- Holds instruments in a steam steriliser; it is lifted out by hand and washed.
- Datum: centre line of the rack, top of the runners.
- It slides on two 3 mm wires centred at x ±80. Two more 3 mm wires, centred at x ±97 and 13.5 mm up, guide its sides.
- Clear length from the rack's backstop to the closed lid: 384 mm.
- The next pair of runners begins 23.5 mm above the datum.
- Instruments up to 300 mm long must lie flat; 2 kg at most.
- Steam must reach the load from below, and condensate must run off.
- Up to 134 °C, vacuum, water and 70% ethanol.
- Quantity: 9,000 a year.

A tray this size is carried hot and often, so I choose aluminium: 0.8 mm 3003-H14, which draws well. At 9,000 a year press tools pay. The sheet is pierced and blanked, drawn, trimmed, deburred, and anodised against steam and washing.

Outside it is 190 × 380 × 17 mm. The guide wires stand 191 mm apart, so it has about 1 mm of side play, and 4 mm remain along its length. The walls lean out by about 15°, which helps the draw. The flat floor is about 164 × 354 mm, so it rests on the runners at ±80 mm and takes the 300 mm instruments.

The rim turns outward and is rolled down. That stiffens the edge, but the rim is not closed: its 0.8 mm trimmed edge faces down, where fingers lift the tray. Both corners of that edge must therefore be rounded to about 0.2 mm all round before anodising. The floor has 377 holes of 4 mm, 12 mm apart, for steam and drainage.

The model, in build123d:

```python
"""Tray."""

from build123d import *

TRAY_W, TRAY_L, TRAY_H, TRAY_T, TRAY_CORNER = 190, 380, 17, 0.8, 16
TRAY_HOLE, TRAY_GRID = 4, (12, 12, 13, 29)
UP = (0, 0, 1)
AFT = (0, 1, 0)
EAST = (1, 0, 0)


def strip(line, t, plane, side=Side.RIGHT):
    """The section of a wall, t thick beside a line."""
    with BuildSketch(plane) as section:
        with BuildLine():
            add(line)
            offset(amount=t, side=side)
        make_face()
    return section.sketch


def tray_round(section):
    """A section, drawn outward from the centre of a corner, carried round the tray."""
    a, b = TRAY_W / 2 - TRAY_CORNER, TRAY_L / 2 - TRAY_CORNER
    with BuildPart() as ring:
        extrude(Pos(a, 0) * section, b, dir=AFT)
        revolve(Pos(a, b) * section, Axis((a, b, 0), UP), 90)
        extrude(Pos(0, b) * Rot(0, 0, 90) * section, a, dir=EAST)
        mirror(about=Plane.XZ)
        mirror(about=Plane.YZ)
    return ring.part


pierced = True
trim = 0

crest = TRAY_H - TRAY_T
lip = Vector(14.2, crest) + Vector(3.3 + trim, 0).rotate(Axis.Z, -72)  # the rim is rolled down
underside = FilletPolyline((0, 0), (6, 0), (10.5, crest), (14.2, crest), lip, radius=[4, 2, 2])
holes = [place * Wire.make_circle(TRAY_HOLE / 2) for place in GridLocations(*TRAY_GRID) if pierced]
floor = Face(Wire.make_rect(TRAY_W - 2 * TRAY_CORNER, TRAY_L - 2 * TRAY_CORNER), holes)
with BuildPart() as tray:
    add(tray_round(strip(underside, TRAY_T, Plane.XZ, Side.LEFT)))
    extrude(floor, TRAY_T, dir=UP)

result = tray.part
```
